A 380 kg tracked underwater robot is lifted by crane from two points, one at each end of a cross tube. The tube is 60 mm square with 8 mm corner radii and is open at its ends. The robot's centre of mass lies about 101 mm behind the tube's centre line, and it should hang level. Each point takes a shackle with a 25 mm pin and carries half the weight, doubled for jerks: 3.7 kN. Water and mud must stay out of the tube. With two to a robot, 80 are needed a year.

To hang level, the eye must sit over the centre of mass and not over the tube. I put it 103 mm behind the tube's centre and 43 mm above, in a plate that also closes the tube's end, so no separate cap is needed.

The plate is 10 mm S355, cut by laser. Its outline runs tight round the tube and the eye, and stands 6 mm proud of the tube's front and underside as a ledge for the weld. The eye has a 28 mm hole in a 32 mm radius, which leaves 18 mm of metal on each side: 3,700/(2 × 18 × 10) = 10 MPa.

The offset bends the plate in its own plane. At the tube's rear face it is about 87 mm deep, and 3.7 kN on a 73 mm lever gives 21 MPa. That is for upright slings. Run to one hook, they lean inward and also bend the plate flat: at 45° the sideways pull is 3.7 kN too, and 3,700 × 73/(87 × 10²/6) = 186 MPa. With the 21 MPa that makes 207 MPa, against the 355 MPa at which S355 yields. So the plate needs its thickness for leaning slings, and they must lean no more than 45° from upright. The thickness also gives the shackle pin a broad edge to bear on. The lug is painted with the chassis after welding.

CAD program (CadQuery, mm):

```python
"""Hoist lug. Caps an end of the top tube, which is the brief's cross tube.

Drawn from the side: x runs to the robot's rear and y up. The tube's centre lies at (305, 542), not at the origin.
"""

import math
import cadquery as cq

TUBE = 60
HALF = TUBE / 2
EYE_HOLE = 28
TOWER_TOP = 512
HOIST_EYE, HOIST_LUG_R, HOIST_LUG_T = (408, 585), 32, 10  # at the top tube's ends, over the crawler's centre of mass
TOP_TUBE_Y = 305


def polar(r, angle, centre=(0, 0)):
    return centre[0] + r * math.cos(math.radians(angle)), centre[1] + r * math.sin(math.radians(angle))


def wrap(circles):
    """The outline drawn tight round circles (centre, radius), listed anticlockwise."""
    pairs = list(zip(circles, circles[1:] + circles[:1]))
    ways = [math.degrees(math.atan2(b[1] - a[1], b[0] - a[0]) - math.acos((r - s) / math.dist(a, b))) for (a, r), (b, s) in pairs]
    first, first_r = circles[0]
    outline = cq.Workplane("XY").moveTo(*polar(first_r, ways[-1], first))
    for k, ((a, r), (b, s)) in enumerate(pairs):
        middle = ways[k - 1] + (ways[k] - ways[k - 1]) % 360 / 2
        outline = outline.threePointArc(polar(r, middle, a), polar(r, ways[k], a))
        if k < len(pairs) - 1:
            outline = outline.lineTo(*polar(s, ways[k], b))
    return outline.close()


tube = [((TOP_TUBE_Y + a * (HALF - 8), TOWER_TOP + HALF + b * (HALF - 8)), 14) for a, b in ((-1, 1), (-1, -1), (1, -1))]
lug = (
    wrap([*tube, (HOIST_EYE, HOIST_LUG_R)])
    .pushPoints([HOIST_EYE])
    .circle(EYE_HOLE / 2)
    .extrude(HOIST_LUG_T)
)

result = lug
```
